- Carries the electrical gear in the base of a drinks kiosk, facing a side door.
- Datum: bottom middle of its front face, on the floor pan.
- Floor screws: M5 from below, 60 and 120 mm behind the front face, 385 mm left and right of the middle. Their heads are under the floor, so this part needs the threads.
- Two 35 mm top-hat rails, 740 mm long, at heights 360 and 590 mm. Each has five M5 screws at a 175 mm pitch.
- A drive board with 58 x 38 mm hole spacing, centred 280 mm left, 240 mm up, on standoffs.
- A 22 mm stop button 330 mm left, and an M5 earth stud 5 mm left, both 470 mm up.
- A cable loom crosses 718 mm above the floor.
- Load: about 9 kg of gear, up to 135 mm deep, and a firm push on the button.
- Yearly need: 200.

A flat plate on feet would rock when the button is pushed, so I fold a U from 2 mm DC01: an 800 mm face with a 140 mm leg at each side. It stands 700 mm high, under the loom. Each leg turns in at the bottom as a 26 mm foot, which brings the floor screws inside the outline.

The floor screws and the ten rail screws need threads that 2 mm of sheet can't give, so those holes are 6.4 mm for M5 clinch nuts. One fitter can then drive the screws without a spanner behind the panel.

Four 4.2 mm holes take pressed standoffs for the board, a 5 mm hole the pressed earth stud, and a 22.3 mm hole the button. Fitted holes are finished in a drilling jig after folding. Powder coat protects the panel; its earth contact is masked.

The part in CadQuery (millimetres):

```python
"""Control panel."""

import cadquery as cq


def grid(xs, ys):
    return [(x, y) for x in xs for y in ys]


def both(v, middle=0):
    return (middle - v, middle + v)


CLINCH = {4: (5.4, 7.9), 5: (6.4, 8.7)}
CLINCH_D = {d: hole for d, (hole, _) in CLINCH.items()}
STUD_D = 5
SHEET = 2
BEND = 2 * SHEET  # outer radius; the inner one is SHEET
STOP_HOLE = 22.3
STAND_GAP, STAND_FOOT, STAND_MARGIN = 4.5, 26, 40
CONTROL_DEPTH, CONTROL_W, CONTROL_H = 140, 800, 700
SIDE = CONTROL_W / 2

# on the panel: x along it, y up
RAIL_Y = (590, 360)
RAIL_SCREWS = grid([175 * k for k in range(-2, 3)], RAIL_Y)
STOP_AT, BASE_BOARD = (-330, 470), (-280, 240)
EARTH = (-5, 470)
BOARD_HOLES = grid(both(29, BASE_BOARD[0]), both(19, BASE_BOARD[1]))
STANDOFF_D = 4.2


def holes(plane, points, d):
    return cq.Workplane(plane).pushPoints(points).circle(d / 2).extrude(2 * SHEET, both=True)


# A wall folded along the plan
wall = (
    cq.Workplane("XY", origin=(0, 0, STAND_GAP))
    .moveTo(-CONTROL_DEPTH, -SIDE)
    .lineTo(-BEND, -SIDE)
    .tangentArcPoint((BEND, BEND))
    .lineTo(0, SIDE - BEND)
    .tangentArcPoint((-BEND, BEND))
    .lineTo(-CONTROL_DEPTH, SIDE)
    .lineTo(-CONTROL_DEPTH, SIDE - SHEET)
    .lineTo(-BEND, SIDE - SHEET)
    .tangentArcPoint((SHEET, -SHEET))
    .lineTo(-SHEET, -SIDE + BEND)
    .tangentArcPoint((-SHEET, -SHEET))
    .lineTo(-CONTROL_DEPTH, -SIDE + SHEET)
    .close()
    .extrude(CONTROL_H - STAND_GAP)
)

# A foot turned in under each free leg
foot = (
    cq.Workplane("YZ", origin=(-CONTROL_DEPTH, 0, 0))
    .moveTo(-SIDE, 30)
    .lineTo(-SIDE, BEND)
    .tangentArcPoint((BEND, -BEND))
    .lineTo(-SIDE + STAND_FOOT, 0)
    .lineTo(-SIDE + STAND_FOOT, SHEET)
    .lineTo(-SIDE + BEND, SHEET)
    .tangentArcPoint((-SHEET, SHEET))
    .lineTo(-SIDE + SHEET, 30)
    .close()
    .extrude(CONTROL_DEPTH - STAND_MARGIN)
)
stand_screws = grid(both(30, -(CONTROL_DEPTH + STAND_MARGIN) / 2), both(SIDE - 15))

panel = (
    wall.union(foot)
    .union(foot.mirror("XZ"))
    .cut(holes("XY", stand_screws, CLINCH_D[5]))
    .cut(holes("YZ", RAIL_SCREWS, CLINCH_D[5]))
    .cut(holes("YZ", [EARTH], STUD_D))
    .cut(holes("YZ", BOARD_HOLES, STANDOFF_D))
    .cut(holes("YZ", [STOP_AT], STOP_HOLE))
)

result = panel
```
